A flat steel strip slides sideways under a paper punch's deck and must stay where the user leaves it. This part presses it up against the deck.

- Datum: top of two fixed steel bars, midway between them. The bars are 2 mm thick and 4.5 mm wide, run across the slide, and measure 21.5 mm over their outer edges. Their ends slope up to the deck at 45°, and are 12.4 mm apart at the datum.
- The strip is 14 mm wide. Its underside is 1 mm above the datum at every setting. Pressed ticks across it, 1.1 mm wide, stand 0.1 mm down from the underside and pass over this part.
- A catch on the strip, 3.5 mm wide, hangs 1.2 mm below the datum. It has to strike one bar's outer edge squarely, without hitting this part.
- The strip moves both ways, 100 mm in all, and must not carry this part along.
- Goes in from above through a window in the deck, before the strip.
- No fasteners if possible; 200,000 a year.

With 1 mm of height to work in, a bowed leaf is the natural spring. It is 0.3 mm hard spring strip, 12 mm wide, formed on a multi-slide. Once fitted, its crest stands 1 mm above the bars, touching the strip's underside, and is rounded at 5.3 mm radius so the strip slides over it both ways.

The model shows the leaf free, as it is formed. Formed to its fitted height, it would only touch the strip and press with no force. Each leg is therefore formed 6° steeper than it sits, so that the free crest stands 1.9 mm above the bars; pressed back by 0.9 mm, the leaf then pushes up with about 27 N, at a bending stress of some 670 MPa, which hard spring strip bears.

The ends turn down over the bars' outer edges as hooks, 2.6 mm long against 2 mm bars. They are formed upright; pressing the leaf down splays them by some 8°, and they still reach 2.4 mm down. They hold the leaf against the strip's drag in either direction with no fastener, and it simply drops in from above. The bends there have a 1.2 mm inner radius, four thicknesses, so the hard strip does not crack.

The catch would otherwise hit a hook before it reached the bar. Each hook is therefore forked by a 4.7 mm gap, which leaves 0.6 mm either side of the catch. Both ends are alike, so the leaf fits either way round.

The model, in OpenSCAD:

```openscad
// Guide spring. Free, as formed: z = 0 is the top of the loops, whose outer edges it hooks over.
// The guide presses its crest down at every setting.

$fn = 96;
eps = 0.01;

SIDES = [-1, 1];
BASE_T = 2;
// two loops under the window carry the guide spring
LOOP_X = 8.5;
LOOP_W = 4.5;
LOOP_DEPTH = 4;
GUIDE_T = 1;
CATCH_W = 3.5;
CATCH_PLAY = 0.6;
LEAF_T = 0.3;
LEAF_W = 12;
LEAF_CREST = 4;
LEAF_CREST_R = 5;
LEAF_BEND_R = 1.2;
LEAF_HOOK = 2.6;
LEAF_SPAN = 2 * LOOP_X + LOOP_W;
LEAF_PRESS = 0.93; // the guide presses the free crest down so far; it makes each leg 6 degrees steeper than it sits
LEAF_RISE = LOOP_DEPTH - BASE_T - GUIDE_T - LEAF_T + LEAF_PRESS;
// its hooks are forked to let the guide's catch through
FORK_X = LEAF_SPAN / 2 - 1;
FORK_W = CATCH_W + 2 * CATCH_PLAY;

function unit(v) = v / norm(v);

// The arc that rounds corner p between its neighbours a and b, clockwise.
function corner(a, p, b, r) =
    let (
        u = unit(a - p),
        v = unit(b - p),
        half = acos(u * v) / 2,
        centre = p + unit(u + v) * r / sin(half),
        start = p + u * r / tan(half) - centre,
        from = atan2(start[1], start[0]),
        turn = 180 - 2 * half,
        steps = ceil($fn * turn / 360)
    )
    [for (i = [0:steps]) centre + r * [cos(from - turn * i / steps), sin(from - turn * i / steps)]];

// A convex polygon of [u, v, corner radius], clockwise.
module rounded(points) {
    n = len(points);
    corners = [for (p = points) [p[0], p[1]]];
    polygon([
        for (i = [0:n - 1])
            each points[i][2] > 0
                ? corner(corners[(i + n - 1) % n], corners[i], corners[(i + 1) % n], points[i][2])
                : [corners[i]]
    ]);
}

slope = LEAF_RISE / ((LEAF_SPAN - LEAF_CREST) / 2);
knee = LEAF_SPAN / 2 + LEAF_BEND_R;

// All that lies below the leaf's underside, raised by t.
module under(t, bottom = -LEAF_HOOK) {
    side = [
        [LEAF_CREST / 2 + t * slope / 2, LEAF_RISE + t, LEAF_CREST_R + t],
        [knee + t, t - slope * (LEAF_BEND_R + t), LEAF_BEND_R + t],
        [knee + t, bottom, 0]
    ];
    rounded(concat(side, [for (i = [2:-1:0]) [-side[i][0], side[i][1], side[i][2]]]));
}

module forks() {
    for (side = SIDES)
        translate([side * LEAF_SPAN, 0, 0])
            linear_extrude(2 * (LEAF_HOOK + eps), center = true)
                offset(r = CATCH_PLAY)
                    offset(delta = -CATCH_PLAY)
                        square([2 * (LEAF_SPAN - FORK_X), FORK_W], center = true);
}

difference() {
    rotate([90, 0, 0])
        linear_extrude(LEAF_W, center = true)
            difference() {
                under(LEAF_T);
                under(0, -LEAF_HOOK - eps);
            }
    forks();
}
```
